Three of these hold a resolver's stator in a motor's rear housing, so 36,000 are needed a year, and each must come off when the resolver is turned for adjustment. Measured outward from the motor's axis, the resolver offers a flat rim from 24.5 to 26.2 mm, with its body rising inside that; level with the rim, the housing has a flat land from 33.5 to 37.5 mm, the round end of a boss 7 mm wide, and between the two lies a 0.3 mm deep relief with an M3 thread, 6 mm deep, at 31 mm. The M3 x 8 pan screw, which goes in with thread locker, supplies all the force, and the hold must survive the motor's vibration.

The clamp works as a small bridge: one end on the resolver, the other on the housing, and the screw pulling between them. Because the relief under the screw is 0.3 mm deep, the force has to go to the two ends.

It is a flat blank, stamped from DC01 and zinc plated. The nose reaches 6 mm inward from the screw, to 25 mm from the axis. It overlaps the rim by 1.2 mm and clears the resolver's body by 0.5 mm. The heel reaches 5.5 mm outward and lies on 3 mm of the land.

At 3 mm thick it leaves 4.7 mm of the screw in the 6 mm thread. The width is 10 mm, so 3.3 mm of steel remains on each side of the 3.4 mm hole. The heel's corners are rounded to 3 mm and the nose's to 1.5 mm.

The model, in build123d:

```python
"""Resolver clamp. The nose lies on the resolver's rim, the heel on the boss, and the screw pulls between them.

The origin is on the screw's axis, 31 mm from the motor's; +x points outward."""

from build123d import *

CLEAR = {3: 3.4, 4: 4.5, 5: 5.5}
CLAMP_M = 3
CLAMP_T, CLAMP_W, CLAMP_NOSE, CLAMP_HEEL = 3, 10, 6, 5.5


def both_sides(half):
    """A plan from its corners on the +y side."""
    return half + [(p[0], -p[1], *p[2:]) for p in reversed(half)]


def outline(points, plane=Plane.XY):
    """A closed outline; a point's third number rounds that corner."""
    with BuildSketch(plane) as sketch:
        with BuildLine():
            Polyline(*[p[:2] for p in points], close=True)
        make_face()
        for x, y, radius in [p for p in points if len(p) == 3]:
            fillet(sketch.vertices().sort_by_distance((x, y, 0))[0], radius)
    return sketch.sketch


CLAMP_OUTLINE = both_sides([(-CLAMP_NOSE, CLAMP_W / 2, 1.5), (CLAMP_HEEL, CLAMP_W / 2, 3)])

with BuildPart() as clamp:
    extrude(outline(CLAMP_OUTLINE), CLAMP_T, dir=(0, 0, 1))
    Hole(CLEAR[CLAMP_M] / 2)

result = clamp.part
```
